An arm stops the door of a steel wall cabinet at 130°, and this part carries the arm's upright M5 pivot stud under the rain gutter above the door opening. From the point where the pivot's axis meets the lower face of the gutter's 1.5 mm lip, that face is flat from 3.5 mm behind to 5 mm in front, the lip ends 8 mm in front, which nothing may pass, the flange that joins the lip to the roof has its inner face 6.5 mm behind, and the roof's inner face lies 23.5 mm above and is free for 100 mm to the rear. The arm swings in a plane 5 mm below the lip and pulls with 140 N toward the hinge side, 39° outward (20 N at the door's free edge, 391 mm from the hinge, on a 56 mm lever); 2,000 cabinets are built a year.

The pull comes in below a thin lip, so the bracket ties the pivot to the roof as well. It is a Z of 1.9 mm DC01 steel, laser cut and folded, which spot welds to the body and is powder coated with it.

The lower leg lies against the lip and runs from 7 mm in front of the pivot, 1 mm short of the lip's edge, to 30 mm behind. There the web rises to the roof. With the lip, the flange and the roof it closes a box. The arm's middle is 3.2 mm below the bracket, so the pull also tilts the stud with 140 x 3.2 = 450 N mm, which the box takes instead of the lip alone.

The 15 mm foot on the roof points to the rear, outside the box, where welding electrodes can reach it. A width of 60 mm leaves room for spot welds on both sides of the stud. The front corners are rounded to 5 mm.

CAD program (build123d, mm):

```python
"""Stay bracket. The origin lies on the pivot's axis at the bracket's underside, 1.9 below the lip's lower face; y to the front, z upward. Welded under the gutter's lip and to the roof, it closes a box with them."""

from build123d import *

SHEET, BEND_R = 1.52, 1.5  # body and door, inside radius
FLANGE = 25
STAY_T = 1.9
STAY_BRACKET_W, STAY_NOSE, STAY_HEEL, STAY_FOOT = 60, 7, 30, 15  # before and behind the pivot; on the roof
SIDES = (-1, 1)


def folded(plane, line, t, r):
    """Section of a sheet along its middle line, with square bends of inside radius r."""
    line = [Vector(p) for p in line]
    normals = [(b - a).normalized().rotate(Axis.Z, 90) for a, b in zip(line, line[1:])]
    shifts = [normals[0], *(a + b for a, b in zip(normals, normals[1:])), normals[-1]]
    right, left = ([p + s * (side * t / 2) for p, s in zip(line, shifts)] for side in SIDES)
    with BuildSketch(plane) as sketch:
        Polygon(*right, *reversed(left), align=None)
        for k in range(1, len(line) - 1):
            inner, outer = (left[k], right[k]) if normals[k - 1].cross(normals[k]).Z > 0 else (right[k], left[k])
            fillet(sketch.vertices().sort_by_distance(inner)[0], r)
            fillet(sketch.vertices().sort_by_distance(outer)[0], r + t)
    return sketch.sketch


m, roof = STAY_T / 2, STAY_T + FLANGE - SHEET
with BuildPart() as bracket:
    line = [(STAY_NOSE, m), (-STAY_HEEL, m), (-STAY_HEEL, roof - m), (-STAY_HEEL - STAY_FOOT, roof - m)]
    extrude(folded(Plane.YZ, line, STAY_T, BEND_R), STAY_BRACKET_W / 2, both=True)
    fillet(bracket.edges().filter_by(Axis.Z).group_by(Axis.Y)[-1], 5)

result = bracket.part
```
